Frame and sealed room of a 10 kW outdoor inverter. Datum: centre of its underside; y runs rearward. Outline 540 wide, 443 high, y -147.25 to 60.

- Below: deck 2.5 lower, six M5 screws (x 0, ±205 at y -132; x 0, ±132 at y 44). Battery and signal leads come up through its three grommets, 24 across, at x 190, y -50 and x -92 and -125, y -107.
- Front: cover, eight M4 bolts at x ±259, z 18, 120, 222, 390.
- Back: heat sink 270 x 400 at z 222, 1 off, ten M5; its transistor rows need openings 256 x 58 at z 200 and 340. Two choke housings, flanges 84 x 334, at x ±184, z 265, 4 off, four M5 each; their terminals pass inward in four pairs, 70 apart.
- Inside: boards on eighteen M4 points at y 48.
- Sides: socket panels 111 x 398, sunk 38, ten M4 each.
- Rear guard: six M4.
- Earth leads: two M5 screws inside the front, at x ±245, z 424.

Two people lift 40 kg by it, 200 N each; hoisting must be possible, centre of gravity at y 25. Rain. 20,000 a year.

A sealed room with this many seats would need many seams and brackets in sheet. At 20,000 a year I die cast it in A380, with walls of 3 and a back of 4.

The main core draws forward. Slides form top, bottom and the two side bays, which are drafted 1.5 degrees. Pockets behind the bays keep the walls even. Where screws pass a gasket, raised pads set the gap: 1 at the sink, 4 at the chokes, 2.5 at the deck. Eighteen bosses rise 8 from the back to carry the boards, with cored leads for the drill.

The bays' roofs open into hand grips, each behind a lip 10 wide, outside the sealed room. As drawn, the lip is rounded only on its inner side: its outer lower edge is square, and 200 N press the fingers on it. That edge must get a radius of 2, formed by the bays' slides, before the die is made. The grips lie about 85 ahead of the centre of gravity, so the carriers must steady the unit with their other hands. Two holes of 11 in the top, at y 25, take M8 nuts for a hoist. The cover's bolts are reached from the bays, so the front shows no screws.

CAD program (CadQuery, mm):

```python
"""Middle shell."""

import math
import cadquery as cq


def corners(u, v, centre=(0, 0)):
    return [(centre[0] + a * u, centre[1] + b * v) for a in (-1, 1) for b in (-1, 1)]


def spaced(count, pitch):
    return [(k - (count - 1) / 2) * pitch for k in range(count)]


def shifted(points, u, v):
    return [(a + u, b + v) for a, b in points]


WIDTH = 540
INVERTER_H = 443
BAND_GAP = 2.5
CLEAR = {3: 3.4, 4: 4.5, 5: 5.5, 6: 6.6}
GROMMET_D = 24
DRAFT, ROOT_R, CAST_R = 1, 0.6, 1  # inside corners of mouldings and of castings
FRONT_SEAM, REAR_SEAM, COVER_GAP = -148, 60, 1.5
SHELL_FRONT, COVER_BACK = FRONT_SEAM + COVER_GAP / 2, FRONT_SEAM - COVER_GAP / 2
CAST_WALL = 3
BACK_WALL = 4
CORE_DRAFT = 0.6
POCKET_DRAFT = 1.5
CORED, CORED_DEPTH = {4: 2.7, 5: 3.6, CLEAR[4]: 3.8}, 8  # cast leads for the drill, by the finished hole
ROOM_X, ROOM_BACK = 224, REAR_SEAM - BACK_WALL
BAY_FRONT, BAY_REAR, BAY_TOP, BAY_FLOOR = -118, -3, 406, 232
BAY_SILL = 2  # presses the deck's gasket under each bay
BAY_MID, LEDGE = (BAY_FRONT + BAY_REAR) / 2, BAY_FRONT - CAST_WALL
ROOM_FRONT = LEDGE - 1.5 * CAST_R
PANEL_T = 2
PANEL_GASKET_T = 2
PANEL_WINDOW = (86, 372, 6)
BRIDGE_Z = {-1: 222, 1: 181}  # ties the shell's wall across each panel's window; on the right, below the solar sockets and their wires
PANEL_SEAT = BAY_FLOOR - PANEL_T - PANEL_GASKET_T
PANEL_SCREWS, PANEL_STOP_D = [(u, v) for u in spaced(2, 96) for v in spaced(5, 95)], 7.5
COVER_BOSS, COVER_BOLTS = 7, [(s * 259, z) for s in (-1, 1) for z in (18, 120, 222, 390)]  # reached from the bays
REAR_SCREWS = [(s * 250, z) for s in (-1, 1) for z in (40, 205, 370)]
DECK_SCREWS = [(x, -132) for x in spaced(3, 205)] + [(x, 44) for x in spaced(3, 132)]
DECK_PADS, DECK_PAD_D = DECK_SCREWS + [(x, 44) for x in spaced(2, 504)], 12
GROMMETS = {"signals": (190, -50), "plus": (-92, -107), "minus": (-125, -107)}  # for the leads that come up through the deck
HAND_LIP, HAND_FLOOR = (10, 4.5), BAY_TOP - 4  # the hand grip over each bay: its lip's width and height, and the underside of its core
LIFT_POINTS = [(x, 25) for x in spaced(2, 492)]
LIFT_NUT = (11, 24)
EARTH_BOSS_D = 11
EARTH_BOSS_H = 12
EARTH_TAPPED = 10.5
SHELL_EARTHS = [(x, 424) for x in spaced(2, 490)]
SINK_GASKET_T, CHOKE_GASKET_T, SINK_STOP_D = 1, 4, 10
SHELL_EYE, SHELL_EYE_AT = 38, (0, 243)  # where the shell's sprue is drilled out, inside the sink's gasket
SINK_Y, CHOKE_Y = REAR_SEAM + SINK_GASKET_T, REAR_SEAM + CHOKE_GASKET_T
SINK_SCREWS = [(x, z) for x in spaced(3, 105) for z in (158, 382)] + [(x, z) for x in spaced(2, 210) for z in (45, 270)]
SWITCH_ROWS = (200, 340)
SWITCH_WINDOW = (256, 58, 4)
CHOKE_X, CHOKE_Z, CHOKE_PLACES = 184, 265, spaced(4, 70)
CHOKE_SCREWS = corners(20, 156)
POST_WINDOW = (50, 26, 10)
BACK_SCREWS = {SINK_Y: SINK_SCREWS, CHOKE_Y: [at for x in spaced(2, 2 * CHOKE_X) for at in shifted(CHOKE_SCREWS, x, CHOKE_Z)]}  # by the face of their stops
BOSS_Y, BOSS_D = 48, 10
POWER_SCREWS = [(x, 130) for x in spaced(5, 102)] + [(x, 270) for x in spaced(3, 135)] + [(0, 412)]
PILLARS = [(x, z) for x in spaced(2, 270) for z in (186, 412)]
PROTECTION_SCREWS = corners(206, 36, (0, 60)) + [(50, 106)]
BOSSES = POWER_SCREWS + PILLARS + PROTECTION_SCREWS
MIDDLE = ((0, 0),)


def level(z):
    return cq.Workplane("XY", origin=(0, 0, z))


def front(y):
    """Sketches in x, z; extrudes toward the front."""
    return cq.Workplane("XZ", origin=(0, y, 0))


def side(x):
    """Sketches in y, z; extrudes toward the right."""
    return cq.Workplane("YZ", origin=(x, 0, 0))


def plate(w, h, r, centre=(0, 0)):
    return cq.Sketch().push([centre]).rect(w, h).reset().vertices().fillet(r).reset()


def span(u0, u1, v0, v1, r):
    return plate(abs(u1 - u0), abs(v1 - v0), r, ((u0 + u1) / 2, (v0 + v1) / 2))


def put(plane, shape, at=MIDDLE):
    """Copies of a shape, moved from the origin to points of a workplane."""
    return plane.pushPoints(list(at)).eachpoint(lambda place: shape.moved(place), True)


def discs(plane, d, at, depth):
    return plane.pushPoints(at).circle(d / 2).extrude(depth)


def studs(plane, d, at, depth, draft):
    """Discs that narrow by their draft."""
    end = d / 2 - abs(depth) * math.tan(math.radians(draft))
    return put(plane, cq.Solid.makeCone(d / 2, end, abs(depth), dir=cq.Vector(0, 0, math.copysign(1, depth))), at)


def drafted(sketch, depth, draft):
    """A sketch extruded along z, narrowing by its draft."""
    wire = sketch.reset().wires().val()
    end = wire.offset2D(-abs(depth) * math.tan(math.radians(draft)), "intersection")[0]
    return cq.Solid.makeLoft([wire, end.moved(cq.Location((0, 0, depth)))])


def hollow(sketch, depth, draft, r):
    """What a mould's core leaves free: drafted, with a radius round its floor."""
    core = cq.Workplane(obj=drafted(sketch, depth, draft))
    return core.faces(">Z" if depth > 0 else "<Z").edges().fillet(r).val()


def feet(piece, workplane):
    """The edges round the ribs and bosses that stand on a piece's faces in this plane."""
    plane = workplane.plane
    floors = [
        face
        for face in piece.faces("%PLANE").vals()
        if abs(face.normalAt().dot(plane.zDir)) > 1 - 1e-6 and abs(plane.toLocalCoords(face.Center()).z) < 1e-4
    ]
    return [edge for floor in floors for wire in floor.innerWires() for edge in wire.Edges()]


def hand_grip():
    """The room for four fingers over the right bay, behind a lip that is rounded on its inner side. It is cored from the back, outside the sealed room."""
    inner, outer, roof = ROOM_X + 1, WIDTH / 2 - CAST_WALL, INVERTER_H - CAST_WALL
    lip, top, nose = WIDTH / 2 - HAND_LIP[0], BAY_TOP + HAND_LIP[1], BAY_TOP + 1.5
    section = [(inner, HAND_FLOOR, 2.7), (lip + nose - HAND_FLOOR, HAND_FLOOR, 2.7), (lip, nose, 2), (lip, top, 2), (outer, top, 3), (outer, roof, 4), (inner, roof, 4)]
    sketch = cq.Sketch().polygon([p[:2] for p in section + section[:1]])
    for r in sorted({p[2] for p in section}):
        points = [p[:2] for p in section if p[2] == r]
        sketch = sketch.reset().vertices().filter(lambda v: any(math.dist(p, (v.X, v.Y)) < 1e-4 for p in points)).fillet(r)
    return put(front(REAR_SEAM), hollow(sketch, REAR_SEAM - BAY_FRONT, CORE_DRAFT, ROOT_R))


def shell_casting():
    """Cored from the front. Slides form top, bottom and both sides with their bays. Wherever a screw passes a gasket, a pad stops the squeeze."""
    half, wall = WIDTH / 2, CAST_WALL
    inner = wall + 0.5
    window_w, window_h, window_r = PANEL_WINDOW
    ribs = [wall / 2] + [z for x, z in REAR_SCREWS if x > 0] + [BAY_TOP + wall / 2]

    # a boss for each of the cover's bolts, tied to the wall by a rib
    mouth = (
        span(wall - half, half - wall, wall, INVERTER_H - wall, 3)
        .push(COVER_BOLTS)
        .circle(COVER_BOSS / 2, mode="s")
        .reset()
        .push([(x + math.copysign(7, x), z) for x, z in COVER_BOLTS])
        .rect(14, 2.5, mode="s")
        .reset()
        .clean()
        .vertices()
        .filter(lambda corner: 3 * wall < corner.Y < BAY_TOP and abs(corner.X) > abs(COVER_BOLTS[0][0]))
        .fillet(1.5 * CAST_R)
    )

    shell = front(REAR_SEAM).center(0, INVERTER_H / 2).rect(WIDTH, INVERTER_H).extrude(REAR_SEAM - SHELL_FRONT).edges("|Y").fillet(1)
    shell = shell.cut(put(front(SHELL_FRONT), hollow(mouth, SHELL_FRONT - LEDGE, CORE_DRAFT, CAST_R)))
    room = span(-ROOM_X, ROOM_X, inner, INVERTER_H - inner, 4)
    shell = shell.cut(put(front(ROOM_FRONT), hollow(room, ROOM_FRONT - ROOM_BACK, CORE_DRAFT, 1.5)))

    for s in (-1, 1):
        seat = side(s * PANEL_SEAT)
        bay = span(BAY_FRONT, BAY_REAR, BAY_SILL, BAY_TOP, 2.5)
        shell = shell.cut(put(side(s * half), hollow(bay, s * (PANEL_SEAT - half), POCKET_DRAFT, 0.8)))
        shell = shell.union(studs(seat, PANEL_STOP_D, shifted(PANEL_SCREWS, BAY_MID, BAY_TOP / 2), s * PANEL_GASKET_T, 3))
        shell = shell.newObject(feet(shell, seat)).fillet(ROOT_R)
        for end, bridge in zip(spaced(2, window_h), spaced(2, 10)):
            window = span(BAY_MID - window_w / 2, BAY_MID + window_w / 2, BAY_TOP / 2 + end, BRIDGE_Z[s] + bridge, window_r)
            shell = shell.cut(put(seat, drafted(window, -s * 8, 3)))

    for y, at in BACK_SCREWS.items():
        shell = shell.union(studs(front(REAR_SEAM), SINK_STOP_D, at, REAR_SEAM - y, 5))
    shell = shell.newObject(feet(shell, front(REAR_SEAM))).fillet(ROOT_R)

    # behind the bays; bosses on the ribs between them take the rear cover's screws
    bosses = studs(front(REAR_SEAM), COVER_BOSS, REAR_SCREWS, REAR_SEAM - BAY_REAR, -CORE_DRAFT)
    for s in (-1, 1):
        for z0, z1 in zip(ribs, ribs[1:]):
            pocket = span(s * (ROOM_X + 2), s * (half - wall), z0 + wall / 2, z1 - wall / 2, 2.5)
            core = put(front(REAR_SEAM), hollow(pocket, REAR_SEAM - BAY_REAR - wall, DRAFT, 1))
            shell = shell.cut(core.cut(bosses))
    grip = hand_grip()
    shell = shell.cut(grip).cut(grip.mirror("YZ"))

    shell = (
        shell.union(studs(front(SHELL_FRONT), COVER_BOSS - 0.2, COVER_BOLTS, COVER_GAP, 5))
        .union(studs(front(ROOM_BACK), BOSS_D, BOSSES, ROOM_BACK - BOSS_Y, 3))
        .union(studs(front(LEDGE), EARTH_BOSS_D, SHELL_EARTHS, EARTH_BOSS_H, 2))
        .union(studs(level(0), DECK_PAD_D, DECK_PADS, -BAND_GAP, 5))
    )
    shell = shell.newObject(feet(shell, front(ROOM_BACK)) + feet(shell, front(LEDGE)) + feet(shell, level(0))).fillet(CAST_R)

    bolt_seat = cq.Workplane("XY").rect(20, 10).extrude(-2).edges("|Z").fillet(4).val()
    posts = [(s * CHOKE_X, CHOKE_Z + z) for s in (-1, 1) for z in CHOKE_PLACES]
    return (
        shell.cut(studs(front(BOSS_Y), CORED[4], BOSSES, -CORED_DEPTH, 2))
        .cut(studs(front(LEDGE - EARTH_BOSS_H), CORED[5], SHELL_EARTHS, -EARTH_TAPPED, 2))
        .cut(studs(front(COVER_BACK), CORED[CLEAR[4]], COVER_BOLTS, -CORED_DEPTH, 2))
        .cut(put(front(ROOM_BACK), drafted(plate(*SWITCH_WINDOW), -BACK_WALL, 4), [(0, z) for z in SWITCH_ROWS]))
        .cut(put(front(ROOM_BACK), drafted(plate(*POST_WINDOW), -BACK_WALL, 4), posts))
        .cut(put(front(BAY_FRONT), bolt_seat, [(x + math.copysign(5, x), z) for x, z in COVER_BOLTS]))  # flat seats for the bolts' heads
        .cut(studs(level(0), GROMMET_D + 3, GROMMETS.values(), 7, 3))  # wide of the leads, which the deck's grommets guide
    )


SHELL_HOLES = [
    (front(CHOKE_Y), SHELL_EYE, [SHELL_EYE_AT], CHOKE_Y - ROOM_BACK),
    *[(side(s * (BAY_FLOOR - PANEL_T)), 4, shifted(PANEL_SCREWS, BAY_MID, BAY_TOP / 2), -s * 9.5) for s in (-1, 1)],
    (front(BOSS_Y), 4, BOSSES, -9),
    (front(LEDGE - EARTH_BOSS_H), 5, SHELL_EARTHS, -EARTH_TAPPED),
    *[(front(y), CLEAR[5], at, y - ROOM_BACK) for y, at in BACK_SCREWS.items()],
    (front(REAR_SEAM), 4, REAR_SCREWS, 10),
    (front(COVER_BACK), CLEAR[4], COVER_BOLTS, COVER_BACK - BAY_FRONT - 2),
    (level(INVERTER_H), LIFT_NUT[0], LIFT_POINTS, -8),
    (level(-BAND_GAP), 5, DECK_SCREWS, 10),
]


piece = shell_casting()
for plane, d, at, depth in SHELL_HOLES:
    piece = piece.cut(discs(plane, d, at, depth))

result = piece
```
